A lift-out disinfectant tank has a valve in its floor that shuts when the tank is lifted. This is the valve's moving stem. Heights count from the inside of the tank's floor, with the valve shut.
- A silicone washer, 4 x 11 x 1.5, lies on a 9 mm seat at −0.5; the stem presses it down.
- Below are a throat of 7, which feeds a side port of 3, and a guide bore of 4.2.
- A spring, 4.8 inside and 5.5 outside, pushes the stem down at −29, with 0.3 N shut and 0.5 N open.
- A lever lifts the stem's lower end, at −31, by 2. After 3 the stem must stop against the sleeve's foot at −26, round the mouth of the spring's pocket, which is 6 across.
- Stem and washer must pass an M14 x 1.5 thread and come apart for cleaning.
- Always wet with disinfectant. 600 a year.

Forces are tiny, so corrosion and free movement decide. Stainless 316, turned and passivated, suits constant contact with dilute hydrogen peroxide or quaternary ammonium. Chlorine disinfectants pit it, first under washer and clip, so the tank must be marked against them.

The shank is 4 across, with 0.2 of play in the guide. In the throat it leaves a ring of 26 mm², against 7 mm² for the port, so it does not throttle the flow.

The head is 11 across and 1.5 thick. It backs the whole washer and still passes the M14 thread. Its underside is at 1.0, one washer above the seat.

A groove 3.2 across and 0.64 wide, 1.4 from the lower end, takes a 3.2 clip to DIN 6799. The clip is 0.6 thick, so its upper face lies at −29 and carries the spring. It is 7 across and meets the sleeve's foot after 3 of lift. With the clip off, the stem comes out upward. The end has a lead-in from 3 to 4 for washer and spring.

CAD program (build123d, mm):

```python
"""Valve stem. A poppet that its spring and the liquid shut, so the tank can be lifted full. Heights are those in the sleeve with the valve shut."""

from build123d import *

VALVE_SEAT = (9, -0.5)
STEM_D, STEM_END, STEM_HEAD, STEM_CLIP = 4, -31, (11, 1.5), (3.2, 7, 0.6)  # head and washer pass the tank's thread; DIN 6799


def outline(points):
    with BuildSketch() as sketch:
        Polygon(*points, align=None)
    return sketch.sketch


def turned(profile, mode=Mode.ADD):
    """Revolves corners (diameter, z) about z."""
    revolve(Plane.XZ * outline([(d / 2, z) for d, z in profile]), Axis.Z, mode=mode)


def step_up(d, z, way):
    """A shaft's diameter that begins at z with a lead-in."""
    return [(d - 1, z), (d, z + way * 0.5)]


CLIP_Z = STEM_END + 1.4  # underside of the clip, with the valve shut
STEM_NECK = VALVE_SEAT[1] + STEM_HEAD[1]  # the washer is as thick as the head
STEM_SHANK = [*step_up(STEM_D, STEM_END, 1), (STEM_D, STEM_NECK), (STEM_HEAD[0], STEM_NECK)]
STEM_TOP, STEM_GROOVE = STEM_NECK + STEM_HEAD[1], (CLIP_Z, CLIP_Z + STEM_CLIP[2] + 0.04)

with BuildPart() as stem:
    turned([(0, STEM_END), *STEM_SHANK, (STEM_HEAD[0], STEM_TOP), (0, STEM_TOP)])
    turned([(STEM_CLIP[0], STEM_GROOVE[0]), (STEM_D, STEM_GROOVE[0]), (STEM_D, STEM_GROOVE[1]), (STEM_CLIP[0], STEM_GROOVE[1])], Mode.SUBTRACT)

result = stem.part
```
